A servo measures its output angle with a potentiometer, and any play between the two shows as steering error. This part joins them.

On one side is a socket in the steel output shaft: 2.9 × 2.2, corners R0.2, 3.1 deep. On the other, the potentiometer's brass shaft enters along the same axis and ends 1.7 past the socket's mouth. It is Ø1.4 with two flats 0.9 apart, which face the socket's short ends. Play in its bearing lets its end move about 0.15 each way.

The joint must turn the potentiometer, about 2 mN·m, without backlash through ±100°. The two shafts may be slightly out of line, and the part must not push the potentiometer sideways or endwise. It goes into the socket first; the pair is then pushed onto the potentiometer. There is grease around it. We need 200,000 a year.

To take up play, something must yield around the flats, and nylon does that cheaply. The key is a PA6 fork, moulded on its side so the mould opens along its slot.

- Outside it is 2.96 × 2.26, so it presses into the socket by 0.06. It is 2.6 high and sits in the socket over its whole height, which backs both cheeks.
- The slot is 1.3 wide, but two lips near its mouth close to 0.82, and to about 0.76 once the socket has pressed the cheeks in. The 0.9 flats crush them to size. The lips are only 0.3 high, which keeps the push-on force low.
- The slot is open at both sides, so the shaft can slide across as well as along. Toward the cheeks it can't slide; there the play in the potentiometer's bearing takes up the offset. Small misalignment therefore puts little side load on the potentiometer.
- The back is 1.0 thick and leaves 0.4 above the shaft's end.
- The tips end 0.5 inside the socket, which leaves room for the gate's mark.

The model, in CadQuery:

```python
"""Feedback key. A nylon fork on its back. Its greased lips grip the potentiometer's flats without lash, and slide on them along and across the shaft."""

import cadquery as cq

LEAD_IN = 0.3
BORE_LEAD_IN = 0.2
SOCKET_L, SOCKET_W, SOCKET_R = 2.9, 2.2, 0.2  # for the key to the potentiometer
KEY_H, KEY_BACK, KEY_PRESS = 2.6, 1.0, 0.06  # pressed in over its whole height, so that the socket backs its cheeks
KEY_SLOT, KEY_LIP, KEY_RAMP, KEY_PINCH = 1.3, 0.3, 0.2, 0.08  # the potentiometer's flats crush the two narrow lips to size
POT_FLATS = 0.9

slot, lip, lip_top = KEY_SLOT / 2, (POT_FLATS - KEY_PINCH) / 2, KEY_H - LEAD_IN
key = (
    cq.Workplane("XY")
    .rect(SOCKET_L + KEY_PRESS, SOCKET_W + KEY_PRESS)
    .extrude(KEY_H)
    .edges("|Z")
    .fillet(2 * SOCKET_R)
    .faces("<Z")
    .edges()
    .chamfer(BORE_LEAD_IN)
)
gap = (
    cq.Workplane("XZ")
    .polyline([(0, KEY_BACK), (slot, KEY_BACK), (slot, lip_top - KEY_LIP - KEY_RAMP), (lip, lip_top - KEY_LIP),
               (lip, lip_top), (lip + LEAD_IN, KEY_H), (0, KEY_H)])
    .mirrorY()
    .extrude(SOCKET_W, both=True)
)

result = key.cut(gap)
```
